Water runs along a mower's flat steel roof and would creep under the vent's hood. We want a small barrier across each of the hood's two mouths, 600 a year.

Measure from the barrier's outer face, with inward meaning toward the vent. The hood's feet leave 104 mm of bare roof between them, and its ceiling is 34 mm above the roof. An aerial begins 18 mm inward at one of the two mouths; the vent's own collar begins 31 mm inward at both. The roof is 1.5 mm mild steel, painted after this part is on, and must stay free of holes.

The fan's air leaves over the top, so don't choke it. Water that does get in has to find a way out. Hands come near when the roof is wiped.

An angle of sheet is enough: 1.5 mm DC01, the same thickness as the roof, so the two spot-weld evenly and need no hole.

The upright is 10 mm high. It stops a film of water and splashes, and leaves 24 of the 34 mm under the ceiling for air. It is 90 mm long, which leaves 7 mm at each end for water to drain past the hood's feet.

The foot runs inward for 16 mm. That is room for a welding electrode, and it still stops 2 mm short of the aerial, so one part fits both mouths.

It is laser cut and bent once. Pieces this small are tumbled, which takes the sharp edge off the top where a hand may wipe across it.

CAD program (build123d, mm):

```python
"""Vent lip."""

import math
from build123d import *

def tan(degrees):
    return math.tan(math.radians(degrees))


SIDES = (-1, 1)
SKIN = 1.5  # sheet thickness, and the inner radius of its bends
CORNER_RELIEF = 0.5
FLANGE = 23
FLANGE_TAPER = 18
LIP_Y = 45
LIP_H = 10
LIP_FOOT = 16


def outward(wall):
    """The outer normal of a wall whose corners run anticlockwise."""
    return sum((a.cross(b) for a, b in zip(wall, wall[1:] + wall[:1])), Vector()).normalized()


def flange(wall, edge, depth=FLANGE, taper=FLANGE_TAPER, way=None):
    """A wall that is folded from one edge of another: square inward, or along way."""
    a, b = wall[edge], wall[(edge + 1) % len(wall)]
    way, along = Vector(way).normalized() if way else -outward(wall), (b - a).normalized()
    return [b, a, a + way * depth + along * taper, b + way * depth - along * taper]


def fold(walls, t, back=0, radii=None):
    """Folded sheet: walls are outer faces drawn to their sharp corners. Each wall is bent from the first one that shares
    an edge with it, at an inner radius of t (or radii[its number]); other shared edges are open corner seams."""
    normals = [outward(w) for w in walls]
    edges = [list(zip(w, w[1:] + w[:1])) for w in walls]
    inset, bends = [[back] * len(w) for w in walls], {}
    for k in range(len(walls)):
        for j in range(k):
            for m, (a, b) in enumerate(edges[j]):
                for n, (c, d) in enumerate(edges[k]):
                    if (a - d).length + (b - c).length > 1e-3:
                        continue
                    angle, r = normals[j].get_angle(normals[k]), (radii or {}).get(k, t)
                    if k in bends:
                        inset[j][m] = inset[k][n] = t * tan(angle / 2) + 2 * back
                    else:
                        reach = r + t if normals[j].cross(normals[k]).dot(b - a) > 0 else -r
                        inset[j][m] = inset[k][n] = abs(reach) * tan(angle / 2)
                        bends[k] = (j, m, n, angle, reach)
    flats = []
    for wall, normal, sides, steps in zip(walls, normals, edges, inset):
        ways, flat = [(b - a).normalized() for a, b in sides], []
        for i, corner in enumerate(wall):
            turn = ways[i - 1].cross(ways[i]).dot(normal)
            flat.append(corner + (ways[i] * steps[i - 1] - ways[i - 1] * steps[i]) / turn)
        flats.append(flat)
        plane = Plane(flat[0], ways[0], normal)
        with BuildSketch(plane) as outline:
            Polygon(*[tuple(plane.to_local_coords(p))[:2] for p in flat], align=None)
        extrude(outline.sketch, amount=t, dir=-normal, clean=False)
    bent = {(j, m) for j, m, *_ in bends.values()}
    for k, (j, m, n, angle, reach) in bends.items():
        a, b = flats[j][m], flats[j][(m + 1) % len(flats[j])]
        along = (b - a).normalized()
        ends = sorted((flats[k][i % len(flats[k])] - a).dot(along) for i in (n, n + 1))
        relief = [CORNER_RELIEF * ((j, (m + i) % len(flats[j])) in bent) for i in SIDES]
        start, end = max(relief[0], ends[0]), min((b - a).length - relief[1], ends[1])
        with BuildSketch(Plane(a, along, normals[j].cross(along))) as section:
            with Locations((start, 0)):
                Rectangle(end - start, t, align=Align.MIN)
        revolve(section.sketch, Axis(a - normals[j] * reach, normals[j].cross(normals[k])), angle)


foot = [Vector(0, -LIP_Y), Vector(0, LIP_Y), Vector(LIP_FOOT, LIP_Y), Vector(LIP_FOOT, -LIP_Y)]
with BuildPart() as lip:
    fold([foot, flange(foot, 0, LIP_H, 0)], SKIN)

result = lip.part
```
